- Job: upper member of a folding prosthetic knee, between the socket's pyramid and three pivots.
- Datum: rear pivot axis; x rearward, z up, knee straight.
- Rear pivot (0, 0) and front pivot (-18.5, 8): bushes 12 mm outside, flange 18 × 1 mm. The front links run outside the head, 41.1 mm apart, with 16 mm bosses that reach 2 mm inward to the front bushes' flanges. Damper pin (8, 11.5): 4 × 14 mm, through a link 4 mm thick.
- Pyramid axis x = -36, seat z = 22: 14.9 mm spigot reaching 6 mm down, M10 bolt from below, 39 mm dome on two 4 mm dowels at y = ±12.
- Rear link: 21.9 mm wide, 8 mm hub radius, two 3.65 mm cheeks 14.6 mm apart, joined by a bridge. It folds 161 degrees until two 3.4 mm rubber bumpers on the bridge touch the head; they give 3 degrees more before metal lands.
- Straight, its shelf lies 11 mm below the axis, tilted 16 degrees, and meets a pad 10.5 × 18 × 5 mm.
- Ultimate loads: 12 kN at the front pivot, 20 kN at the rear, 25 kN on the folded stop.
- 600 a year, outdoors, low mass.

Three pivots and two stops have to keep their places in one light piece. It is milled from 7075-T6, and the pivots are reamed in one set-up before anodising.

The head is 40 mm wide with a round nose under the dome. Two 8 mm ears hold the rear bushes, with a 24 mm gap for the link's hub.

Between them stands a 14 mm fork with a 4.4 mm slot for the damper link. Its two 4.8 mm prongs grip the 4 mm pin, which enters through 4.3 mm holes in the outer lobes. Folded, the prongs land on the link's bridge out to 18.5 mm from the axis. The cheeks bed in 5 mm slots beside the fork, shaped to their backs, so the 25 kN is shared.

The underside slopes 20 degrees against the shelf's 16. The pad therefore touches first, and metal lands after 4 degrees between the two pieces.

The bolt's head sits in a well from below, on a seat 12 mm under the top face.

CAD program (CadQuery, mm):

```python
"""Head."""

import math
import cadquery as cq

PIVOT_A = cq.Vector(4.5, 175.5)  # head and front links
PIVOT_B = cq.Vector(-14.5, 107.5)  # front links and body
PIVOT_C = cq.Vector(23, 167.5)  # head and rear link
PIVOT_D = cq.Vector(16, 106.5)  # rear link and body
PIVOT_E = cq.Vector(31, 179)  # head and cylinder link
FLEXION = 135
HALF_W = 20  # half the width of body and head
GAP_HALF = 12  # half the gap between their rear ears
LEAD_IN = 0.3
CHAMFER = 0.5
BUSH_D = 12
LINK_PIN_D = 4
RECESS_D, RECESS_DEPTH = 18.3, 2.5  # in body and head, for a front bush's flange and the link's boss
HEAD_PIN_GRIP = 0.02
CLEARANCE_HOLE = {4: 4.5, 6: 6.6, 10: 11}
DRILL_POINT = 118
HEAD_TOP, NOSE_X, PYRAMID_X = 22, -43, -36
HEAD_EAR_R, HEAD_SHOULDER_X, UNDER_ANGLE = 11, -11, 20
LOBE_EAR_R, LOBE_CROWN, CROWN_ANGLE, LOBE_HOLE_D = 3.6, (-2, 20.3), 62, 4.3  # the head's pin goes in through the lobes' holes
LOBE_HALF, FORK_HALF, FORK_BACK, FORK_CROWN = 14, 7, 5.2, (0, 20.3)  # the fork's flat back lies so far from pivot E
FORK_SLOT_W, FORK_SLOT_X = 4.4, -3
HUB_ROOM_FRONT, HUB_ROOM_TOP, HUB_ROOM_CORNER = 12.5, 9.4, 3.2
BOLT_D = 10
BOLT_SEAT_Z = 10
BOLT_WELL_D = 18.5
BOLT_WELL_L = 22
STOP_TURN, STOP_REACH = 3, 18.5  # the flexion bumpers give so many degrees; then the prongs land on the rear link's bridge, out to this reach, and its cheeks bed in their slots
SHELF_TILT = 4  # the extension bumper gives so many degrees, at about 3 kN, before the rear link's shelf lands beside it
PAD_W = 10.5
PAD_L = 18
PAD_CORNER = 2.2
PAD_T = 5
PAD_REACH = 13.5
PAD_SEAT = 1
PAD_ROOM = 4
SPIGOT_D = 15
SPIGOT_RECESS_L = 6.5
DOWEL_D = 4
DOWEL_AT = 12
DOWEL_GRIP = 0.02
DOWEL_SEAT_L = 5
HUB_R = 8
REAR_WAIST = (2.4, 37)


def turned(point, angle):
    """A point turned about the origin."""
    c, s = math.cos(math.radians(angle)), math.sin(math.radians(angle))
    return cq.Vector(point.x * c - point.y * s, point.x * s + point.y * c)


def polar(centre, radius, angle):
    return cq.Vector(centre) + turned(cq.Vector(radius, 0), angle)


def heading(start, end):
    way = cq.Vector(end) - cq.Vector(start)
    return math.degrees(math.atan2(way.y, way.x))


def tangent(centre, radius, other, other_radius, hand):
    """Direction from both centres to where a common outer tangent touches; hand 1 is left of the line to the other."""
    return heading(centre, other) + hand * math.degrees(math.acos((radius - other_radius) / (cq.Vector(other) - cq.Vector(centre)).Length))


def space(point, y=0):
    return cq.Vector(point.x, y, point.y)


def point_depth(d, inner_d=0):
    """Length of a drill's cone between two diameters."""
    return (d - inner_d) / 2 / math.tan(math.radians(DRILL_POINT / 2))


def bent(flexion):
    """The turn of the rear link, and the places of C and E, at a knee angle."""
    reach = PIVOT_B + turned(PIVOT_C - PIVOT_A, -flexion)
    front, span = (PIVOT_A - PIVOT_B).Length, (PIVOT_D - reach).Length
    c = polar(reach, front, heading(reach, PIVOT_D) + math.degrees(math.acos((front**2 + span**2 - REAR_L**2) / (2 * front * span))))
    return heading(PIVOT_D, c) - heading(PIVOT_D, PIVOT_C), c, c + turned(PIVOT_E - PIVOT_C, -flexion)


SIDES = (-1, 1)  # near and far
REAR_L = (PIVOT_C - PIVOT_D).Length
REAR_LEAN = 90 - heading(PIVOT_D, PIVOT_C)
FOLD = FLEXION + bent(FLEXION)[0]  # the head's turn on the rear link
LANDED = FOLD + STOP_TURN - REAR_LEAN  # how the head sees the rear link when the flexion stop has landed
BRIDGE_X = turned(PIVOT_E - PIVOT_C, -LANDED).x - FORK_BACK
RECESS_Y = HALF_W - RECESS_DEPTH
SHELF_ANGLE = math.radians(UNDER_ANGLE - SHELF_TILT)
SHELF_NORMAL = cq.Vector(math.sin(SHELF_ANGLE), 0, math.cos(SHELF_ANGLE))
SHELF_FACE = cq.Plane(
    origin=SHELF_NORMAL * -HEAD_EAR_R,
    xDir=(math.cos(SHELF_ANGLE), 0, -math.sin(SHELF_ANGLE)),
    normal=SHELF_NORMAL,
)  # where the shelf lies under the straight knee's head: x rearward, z into the head
PAD_FACE = cq.Plane(
    origin=SHELF_FACE.toWorldCoords((-PAD_REACH - PAD_W / 2, 0)),
    xDir=SHELF_FACE.xDir,
    normal=SHELF_FACE.zDir,
)


def drilled(start, way, d, depth):
    """The room that a drill leaves, with its point."""
    hole = (
        cq.Workplane("XZ")
        .polyline([(0, 0), (d / 2, 0), (d / 2, depth), (0, depth + point_depth(d))])
        .close()
        .revolve(360, (0, 0, 0), (0, 1, 0))
    )
    return cq.Workplane(obj=hole.val().moved(cq.Plane(origin=start, normal=way).location))


def seat(at, d, near, far, lead_in=LEAD_IN):
    """A bore along y between two faces, with a lead-in at each."""
    return (
        cq.Workplane("XY")
        .polyline([(0, near), (d / 2 + lead_in, near), (d / 2, near + lead_in), (d / 2, far - lead_in), (d / 2 + lead_in, far), (0, far)])
        .close()
        .revolve(360, (0, 0, 0), (0, 1, 0))
        .translate(space(at))
    )


def bush_seats(front, rear):
    """The front pivot's bore with a recess in each face, and the rear pivot's through both ears."""
    seats = seat(front, BUSH_D, -RECESS_Y, RECESS_Y, CHAMFER)
    for side in SIDES:
        recess = cq.Workplane("XZ", origin=space(front, side * RECESS_Y)).circle(RECESS_D / 2).extrude(-side * RECESS_DEPTH)
        seats = seats.union(recess)
    return (
        seats
        .union(seat(rear, BUSH_D, -HALF_W, -GAP_HALF, CHAMFER))
        .union(seat(rear, BUSH_D, GAP_HALF, HALF_W, CHAMFER))
    )


def head_outline():
    """Side view through an ear."""
    nose_x, shoulder = NOSE_X - HALF_W - 1, (HEAD_SHOULDER_X, HEAD_TOP)
    top, bottom = tangent((0, 0), HEAD_EAR_R, shoulder, 0, -1), -90 - UNDER_ANGLE
    heel = polar((0, 0), HEAD_EAR_R, bottom)
    chin = (nose_x, heel.y + (heel.x - nose_x) * math.tan(math.radians(UNDER_ANGLE)))
    return (
        cq.Workplane("XZ")
        .polyline([shoulder, polar((0, 0), HEAD_EAR_R, top)])
        .threePointArc(polar((0, 0), HEAD_EAR_R, (top + bottom) / 2), heel)
        .polyline([chin, (nose_x, HEAD_TOP)], includeCurrent=True)
        .close()
    )


def lobe_outline():
    """What stands above the ears round pivot E."""
    eye = PIVOT_E - PIVOT_C
    back = tangent((0, 0), HEAD_EAR_R, eye, LOBE_EAR_R, -1)
    return (
        cq.Workplane("XZ")
        .moveTo(HEAD_SHOULDER_X, HEAD_TOP)
        .threePointArc(LOBE_CROWN, polar(eye, LOBE_EAR_R, CROWN_ANGLE))
        .threePointArc(polar(eye, LOBE_EAR_R, (CROWN_ANGLE + back) / 2), polar(eye, LOBE_EAR_R, back))
        .polyline([polar((0, 0), HEAD_EAR_R, back), (HEAD_SHOULDER_X, 0)], includeCurrent=True)
        .close()
    )


def fork_outline():
    """Its back lands flat on the rear link's bridge."""
    heel, corner = (turned(cq.Vector(BRIDGE_X, -reach), LANDED) for reach in (0, STOP_REACH))
    return (
        cq.Workplane("XZ")
        .moveTo(HEAD_SHOULDER_X, HEAD_TOP)
        .threePointArc(FORK_CROWN, corner)
        .polyline([heel, (HEAD_SHOULDER_X, 0)], includeCurrent=True)
        .close()
    )


def back_sweep(hub):
    """Centre and radius of the hollow in the rear link's back, between a hub and the waist."""
    waist = cq.Vector(REAR_WAIST)
    radius = ((waist - hub).Length ** 2 - HUB_R**2) / (2 * (HUB_R - waist.x))
    return waist + cq.Vector(radius, 0), radius


def stop_bed():
    """That hollow as the head meets it at the end of flexion."""
    hub = cq.Vector(0, REAR_L)
    centre, radius = back_sweep(hub)
    return turned(centre - hub, LANDED), radius


def cheek_slot():
    """Room for a cheek of the rear link, which beds on the whole of its floor."""
    centre, radius = stop_bed()
    length, height = HEAD_TOP + HUB_R, HEAD_TOP
    return (
        cq.Sketch()
        .push([(-HUB_R + length / 2, HUB_R / 2 + height / 2)])
        .rect(length, height)
        .reset()
        .push([(centre.x, centre.y)])
        .circle(radius, mode="s")
        .reset()
    )


def hub_room():
    return (
        cq.Sketch()
        .push([(HUB_ROOM_FRONT / 2, 0)])
        .rect(3 * HUB_ROOM_FRONT, 2 * GAP_HALF)
        .reset()
        .vertices()
        .fillet(HUB_ROOM_CORNER)
        .reset()
    )


def pad_outline(room=0):
    return cq.Sketch().rect(PAD_W + 2 * room, PAD_L).vertices().fillet(PAD_CORNER).reset()


head = (
    head_outline().extrude(HALF_W, both=True)
    .union(lobe_outline().extrude(LOBE_HALF, both=True))
    .union(fork_outline().extrude(FORK_HALF, both=True))
)
head_plan = cq.Workplane("XY").slot2D(2 * (HALF_W - NOSE_X), 2 * HALF_W).extrude(2 * HEAD_TOP, both=True)
head = head.intersect(head_plan)  # the round nose
head = head.cut(cq.Workplane(SHELF_FACE).workplane(offset=-1).placeSketch(hub_room()).extrude(HEAD_EAR_R + HUB_ROOM_TOP + 1))
fork_slot = cq.Workplane("XY").center(FORK_SLOT_X + HEAD_EAR_R, 0).slot2D(2 * HEAD_EAR_R, FORK_SLOT_W).extrude(HEAD_TOP)
head = head.cut(fork_slot)
for side in SIDES:
    head = head.cut(
        cq.Workplane("XZ", origin=(0, side * FORK_HALF, 0)).placeSketch(cheek_slot()).extrude(-side * (GAP_HALF - FORK_HALF))
    )
head = head.cut(cq.Workplane(PAD_FACE).placeSketch(pad_outline(PAD_ROOM)).extrude(PAD_T - PAD_SEAT))
head = head.cut(cq.Workplane(PAD_FACE).placeSketch(pad_outline()).extrude(PAD_T))

# The three pivots
head = head.cut(bush_seats(PIVOT_A - PIVOT_C, cq.Vector(0, 0)))
eye = PIVOT_E - PIVOT_C
head = head.cut(cq.Workplane("XZ", origin=space(eye)).circle((LINK_PIN_D - HEAD_PIN_GRIP) / 2).extrude(HALF_W, both=True))
for side in SIDES:  # the drill's point leaves a lead-in on each prong
    head = head.cut(drilled(space(eye, side * HALF_W), (0, -side, 0), LOBE_HOLE_D, HALF_W - FORK_HALF))

# Pyramid's spigot, bolt and dowels
head = (
    head.copyWorkplane(cq.Workplane("XY", origin=(0, 0, HEAD_TOP)))
    .pushPoints([(PYRAMID_X, 0)])
    .cboreHole(CLEARANCE_HOLE[BOLT_D], SPIGOT_D, SPIGOT_RECESS_L)
    .pushPoints([(PYRAMID_X, 0)])
    .cskHole(SPIGOT_D, SPIGOT_D + 2 * LEAD_IN, 90, depth=1)
)
bolt_well = (
    cq.Workplane("XY", origin=(PYRAMID_X - (BOLT_WELL_L - BOLT_WELL_D) / 2, 0, BOLT_SEAT_Z))
    .slot2D(BOLT_WELL_L, BOLT_WELL_D)
    .extrude(-2 * HEAD_TOP)
)
head = head.cut(bolt_well)
for side in SIDES:
    head = head.cut(drilled((PYRAMID_X, side * DOWEL_AT, HEAD_TOP), (0, 0, -1), DOWEL_D - DOWEL_GRIP, DOWEL_SEAT_L))

result = head
```
